- Leads a petrol hose, 6 mm outside, from the tank bay through a bay with ignition parts to an engine. A leaking hose must not wet the ignition.
- Datum: the front face of a 3 mm aluminium firewall, distances along the hose.
- It passes plywood frames, 5 thick, with mid-planes 365 and 185 ahead, then the firewall. All three are bored to suit and glued to it.
- The carburettor's hose nipple begins 17 behind the datum and rocks with the engine by up to 4 mm any way.
- At the front end a push-in rubber grommet seals round the hose.
- 12 a year.

The hose needs a liquid-tight wall round it and freedom to follow the engine. A plain aluminium tube gives both, and petrol and heat don't trouble it.

The bore comes from the movement: 6 mm of hose with 4 mm of rocking each way needs at least 14. I take 18 x 1 tube, with a 16 mm bore and 5 mm of play all round. The wall carries nothing but itself, so 1 mm is plenty.

It is 380 mm long. The front end stands 8 mm ahead of the first frame's mid-plane, which leaves a clear rim for glue and grommet. The rear end stands 4 mm out of the firewall, so a leak drips on the engine's side, and it ends 10 mm short of the nipple at rest, or 6 mm when the engine rocks fully forward. Two square saw cuts bring it to length; there is nothing to drill. Then deburr both ends and round the bore's edges by about 0.3 mm: the hose is drawn in over them and has only 1 mm to spare when the engine rocks, and a burr would cut it or the grommet.

CAD program (build123d, mm):

```python
"""Fuel conduit."""

from functools import cache
from build123d import *

FRAME_Y = (-722, -124, 600, 905, 1085)
FIREWALL_T = 3
FIREWALL_Y = 1270
CONDUIT = (18, 1)
CUT = Mode.SUBTRACT


def ring(d, wall):
    with BuildSketch() as sketch:
        Circle(d / 2)
        Circle(d / 2 - wall, mode=CUT)
    return sketch.sketch


def tube(d, wall, length):
    with BuildPart() as part:
        with BuildSketch():
            add(ring(d, wall))
        extrude(amount=length)
    return part.part


CONDUIT_SPAN = (FRAME_Y[3] - 8, FIREWALL_Y + FIREWALL_T + 4)


@cache
def make_fuel_conduit():
    """Takes the feed hose from the tank bay to the engine, and keeps a leak from the ignition. A grommet holds the hose at the front; behind it the hose follows the rocking engine freely. z = 0 is the rear end, 7 behind the firewall's front face; z runs forward."""
    return tube(*CONDUIT, CONDUIT_SPAN[1] - CONDUIT_SPAN[0])


result = make_fuel_conduit()
```
